- Five a year are needed of this yaw surface for a 360 g airplane that lands on walls and flies at up to 9 m/s.
- Datum: Y aft, Z up from the wing's top face, in mm.
- The fin and keel in front are 9 thick and end at Y 534.5, from Z -61 to Z 108. The fin's top slopes from there up to (488, 118).
- The hinge axis is at Y 535, in the left face. Throw is 45° each way; the front post's rear edge leans 30° from the hinge.
- A horn stands on the left face at Z 38. Its tab is 1.5 thick and 5 deep, from 11 to 48 behind the hinge, and brings up to 0.17 N m.
- On a wall, the airplane rests on hook points at (-248, -192) and on this surface's lower rear corner, with about 0.5 N at rest. The keel must stay clear.
- At least 0.02 m² of area, as light as possible behind the wing.

Mass this far aft has to be balanced in the nose, so the rudder is EPP foam of 30 kg/m³: 0.023 m² × 9 mm × 30 kg/m³ = 6 g. Foam also takes the knock against the wall without cracking. It is laser-cut, then routed for bevel, slit and soft edges.

The wall contact places the lower rear corner. A line from the hook points past the keel's end reaches Z -38 at Y 673. The corner is drawn at Z -49, so it keeps the keel about 9 mm off the wall. A 5 mm radius blunts it.

The surface rises to Z 159 and reaches forward over the fin, 1.5 mm clear of it. That area ahead of the hinge relieves the servo by only about 3%.

The 30° bevel on the right side makes a 60° V with the post, enough for 45° of throw. The horn's slit is 5 mm deep, in the left face.

The model, in CadQuery:

```python
"""Rudder, drawn lying on its right face: x is the brief's Y, y is its Z, and z runs from the right face (0) up to the left face (9)."""

import math
import cadquery as cq

foam = 9
edge_r = 2                      # soft free edges
hinge_gap, hinge_vee, vee_depth = 1, 60, 8.9   # V groove in the hidden face of each hinge
end_gap = 1.5                   # beside a control surface
rudder_y = 535
fin_top, fin_front = 108, (488, 118)
keel_z = -61
ply = 1.5
horn_sunk = 5
horn_l = 54
horn_tab = (11, 6)              # from the hinge, and from the horn's tail
rudder_horn_z = 38

half_gap = hinge_gap / 2
rudder_edge = [(rudder_y + half_gap, keel_z), (673, -49, 5), (597, 159, 3), (503, 159, 24), (fin_front[0] + 0.5, fin_front[1] + end_gap)]
rudder_outline = rudder_edge + [(rudder_y + half_gap, fin_top + end_gap)]
rudder_vee = [(rudder_y, keel_z - 6), (rudder_y, fin_top + end_gap / 2)]


def plate(corners):
    """A foam panel; a corner's third number is its radius."""
    panel = cq.Workplane("XY").polyline([c[:2] for c in corners]).close().extrude(foam)
    for x, y, radius in (c for c in corners if len(c) == 3):
        panel = panel.edges(cq.selectors.NearestToPointSelector((x, y, foam / 2))).fillet(radius)
    return panel


def hinge_groove(a, b):
    width = 2 * vee_depth * math.tan(math.radians(hinge_vee / 2))
    return (
        cq.Workplane("XY")
        .center(a[0], (a[1] + b[1]) / 2)
        .slot2D(b[1] - a[1] + width, width, 90)
        .extrude(vee_depth - 0.4, taper=hinge_vee / 2)
    )


def horn_slit(start, end, y):
    """A round-ended slit in the upper face for a horn's tab."""
    return (
        cq.Workplane("XY", origin=((start + end) / 2, y, foam - horn_sunk))
        .slot2D(end - start + ply, ply)
        .extrude(horn_sunk)
    )


# The upper and lower edges stay sharp along the hinge and under the fin's top
rudder = (
    plate(rudder_outline)
    .faces("|Z")
    .edges()
    .filter(lambda e: e.Center().x > rudder_y + hinge_gap or e.Center().y > fin_front[1])
    .fillet(edge_r)
    .cut(hinge_groove(*rudder_vee))
    .cut(horn_slit(rudder_y + horn_tab[0], rudder_y + horn_l - horn_tab[1], rudder_horn_z))
)

result = rudder
```
